Your part is the last link between a drive's plunger and a prosthetic finger. It pulls the finger closed, and folds against the link before it when somebody pushes the finger over.

Datum is the fold pin, 1.5 mm in diameter and held tight by the previous link. That link is a clevis with a 2.2 mm slot, whose floor lies 2.1 mm from the datum at mid-height and slopes back to 3.15 mm at the upper and lower edges; its cheeks are 3.5 mm high and end in a round of 1.75 mm radius about the pin. At 7.5 mm from the datum a 2 mm pin, 14 mm long, passes through your part into curved slots in the finger's two cheeks, which stand 7.4 mm apart. Your part must hold this pin and stay midway between the cheeks.

It folds by at least 110 degrees. The pull is 370 N at worst. Dust and sweat get in. 800 a year.

The finger's pin would bend if it were held only in the middle of a 7.4 mm gap. The link therefore ends in a barrel, 4.2 mm in diameter and 6.9 mm wide, which supports the pin to within 0.25 mm of each cheek. It also keeps the link in the middle. The pin's hole is 2.02 mm, a slip fit, and the pin is held by retaining compound, kept off the cheeks. Stainless steel sets the compound slowly, so the hole gets an activator first. A press fit would be too tight: worked as elastic, 0.02 mm of interference on 2 mm would stretch the steel barrel with some 1220 MPa, where 17-4 PH yields near 1000, and it would take some 3 kN to push the pin through.

At the fold pin a 2 mm tongue runs in the previous link's slot, with a 1.55 mm hole to turn freely. It is the weakest section: 3.5 mm high less the hole, times 2 mm, is 3.9 mm2, and 370 N gives 95 MPa. 17-4 PH steel carries that easily. The shoulders stand 3.3 mm from the pin, 1.55 mm clear of the clevis' round ends, so that the pair can fold.

Barrel, body and tongue come in one investment casting. The two holes are drilled and reamed in a jig. The link is of 17-4 PH stainless steel, aged at 550 °C and left unplated. Brass-plated 42CrMo4 would not stand up to sweat: brass is nobler than the steel, which rusts at every pore and worn spot, and the fold pin's hole has only 0.05 mm of play to lose. 17-4 PH can gall on a stainless pin under load, but the two links pull in a straight line, and the tongue turns on the fold pin only as they fold, with the pull off.

The previous link's designer is asked for the same steel, and for grease on the plunger's pin, on which that link turns under load and could gall. A clevis of plated 42CrMo4 would rust too, faster beside stainless steel, and grip the tongue, which has 0.1 mm a side in its slot.

The model, in CadQuery:

```python
"""Outer pull link, of 17-4 PH stainless steel."""

import cadquery as cq

SLOT_PAD_GAP = 7.4
PIN_D = 2
SMALL_PIN_D = 1.5
LEAD_IN = 0.3
BOND_PLAY = 0.02  # room for retaining compound round the finger's pin
PULL_HALF = 7.5
PULL_H = 3.5
TONGUE_W = 2
BARREL_W = SLOT_PAD_GAP - 0.5
FOLD_RELIEF = 3.3


def pin_hole(body, d, x, mouth, edge=LEAD_IN):
    """A reamed cross hole whose pin enters at y = mouth."""
    return (
        body.copyWorkplane(cq.Workplane("ZX", origin=(0, mouth, 0)))
        .pushPoints([(0, x)])
        .cskHole(d, d + 2 * edge, 90)
    )


def outer_pull_casting():
    relief = cq.Workplane("XY").box(FOLD_RELIEF + 3, 3, 6, centered=(False, False, True))
    barrel = cq.Workplane("XZ").center(PULL_HALF, 0).circle(4.2 / 2).extrude(BARREL_W / 2, both=True)
    return (
        cq.Workplane("XZ")
        .center(PULL_HALF / 2, 0)
        .slot2D(PULL_HALF + PULL_H, PULL_H)
        .extrude(2, both=True)
        .cut(relief.translate((-3, TONGUE_W / 2, 0)))
        .cut(relief.translate((-3, -TONGUE_W / 2 - 3, 0)))
        .union(barrel)
    )


part = outer_pull_casting()
part = pin_hole(part, SMALL_PIN_D + 0.05, 0, TONGUE_W / 2)
part = pin_hole(part, PIN_D + BOND_PLAY, PULL_HALF, BARREL_W / 2)

result = part
```
